- Job: shuts an opening in the wall of a robot's wrist, behind which bevel gears run in oil.
- The wall is cast aluminium. Datum: its milled outer face.
- Opening: 62 mm bore, 10 mm deep, with a 0.6 mm chamfer at its mouth, then a step in to about 56 mm.
- Two oil plugs with 21 mm heads stand on the same face, 49 mm to either side of the opening's centre. A spanner key enters them from outside.
- No pressure beyond the warm oil's own; no mechanical load, but the wrist turns every way up, so oil lies against the cap.
- Coolant and spatter outside.
- It stays in for the arm's life.
- One per arm, 800 a year.

Nobody needs to open this hole again, so a pressed plug does without screws, threads and gasket. It is turned from 6061 aluminium. Plug and wall then expand alike, and the fit does not slacken as the oil warms, as a steel plug's would.

The plug measures 62.09 mm in a 62 mm bore. That 0.09 mm of interference holds it, over 7.4 mm of length: the plug's 9 mm less its own 1 mm chamfer and the bore's 0.6 mm. It can't be trusted to seal by itself, since aluminium pressed dry into aluminium scores, and oil creeps out along a score. So plug and bore are degreased, and the plug is pressed in wet with anaerobic retaining compound, which fills the scores. It stops 1 mm short of the step, so the flange and not the step sets the depth.

The flange is 74 mm across and 3 mm thick. It gives the press a clear stop and covers the edge of the bore. Its rim stays 1.5 mm clear of the oil plugs' heads. A 1 mm chamfer on the plug's front edge leads it in straight.

CAD program (CadQuery, mm):

```python
"""Gear cap. z points out of the wall, whose outer face lies at z = 132; z = 0 is where the gears' axes meet."""

import cadquery as cq

TIGHT = 0.02

spigot = (
    cq.Workplane("XY", origin=(0, 0, 123))
    .circle((62 + 4.5 * TIGHT) / 2)
    .extrude(132 - 123)
    .faces("<Z")
    .edges()
    .chamfer(1)
)

flange = (
    cq.Workplane("XY", origin=(0, 0, 132))
    .circle(74 / 2)
    .extrude(135 - 132)
    .edges("%CIRCLE")
    .chamfer(1)
)

result = spigot.union(flange)
```
